Two hardened steel leaves, each 2.5 mm thick, form the stock of a bevel protractor, with an 8 mm spacer ring (bore 4.2 mm, height 2.5 mm) between them at each of two joints; we need the part that joins the leaves there for good and keeps their ground edges in line. Measured from the stock's back face, a 4 H6 hole runs through both leaves, opening at the back into a 90° countersink 5.5 mm across and at the front, 7.5 mm up, into a flat recess 7.2 mm across and 1 mm deep. Nothing may stand proud, because holders grip both faces; the swinging blade can push a spacer sideways with 13 N (5 N at 165 mm, stopped at 64 mm), hands are oily, some coolant splashes about, and 6,000 are needed a year.

The ground edges stay in line only if the joint has no side play. The shank is therefore 4.03 mm, a 0.03 mm press in both leaves, and still clears the spacer's 4.2 mm bore. It is turned, because that press depends on its diameter.

The 7 mm head has 0.1 mm of room all round in its recess, so the shank alone locates the leaves. At 1 mm thick it ends flush. The tail is drawn as set: peened out to 5.5 mm in the countersink and flush with the back, so the holders still fit.

Soft C10C steel spreads under the hammer without cracking. Strength does not set the size: 13 N over two shear sections of 12.8 mm² is 0.5 MPa. The steel is blackened and needs oil against rust. The head carries a 1.2 mm centre mark.

The part in CadQuery (millimetres):

```python
"""Stock rivet. As set: the tail is peened flush into the back leaf's countersink."""

import cadquery as cq

LEAF_T = 2.5
RIVET_HEAD_D = 7
RIVET_MARK_D = 1.2
RIVET_D, RIVET_HEAD_T, RIVET_TAIL_D = 4, 1, 5.5    # the fitted shanks dowel the two leaves to each other
SPACER_T = 2.5
STOCK_T = 2 * LEAF_T + SPACER_T
EDGE = 0.3    # usual chamfer
PRESS = 0.03

shank_r = (RIVET_D + PRESS) / 2

result = (
    cq.Workplane("XZ")
    .polyline([
        (0, 0),
        (RIVET_TAIL_D / 2, 0),
        (shank_r, RIVET_TAIL_D / 2 - shank_r),    # 45 degree tail
        (shank_r, STOCK_T - RIVET_HEAD_T),
        (RIVET_HEAD_D / 2, STOCK_T - RIVET_HEAD_T),
        (RIVET_HEAD_D / 2, STOCK_T - EDGE),
        (RIVET_HEAD_D / 2 - EDGE, STOCK_T),
        (RIVET_MARK_D / 2, STOCK_T),
        (0, STOCK_T - RIVET_MARK_D / 2),    # centre mark
    ])
    .close()
    .revolve(360, (0, 0, 0), (0, 1, 0))
)
```
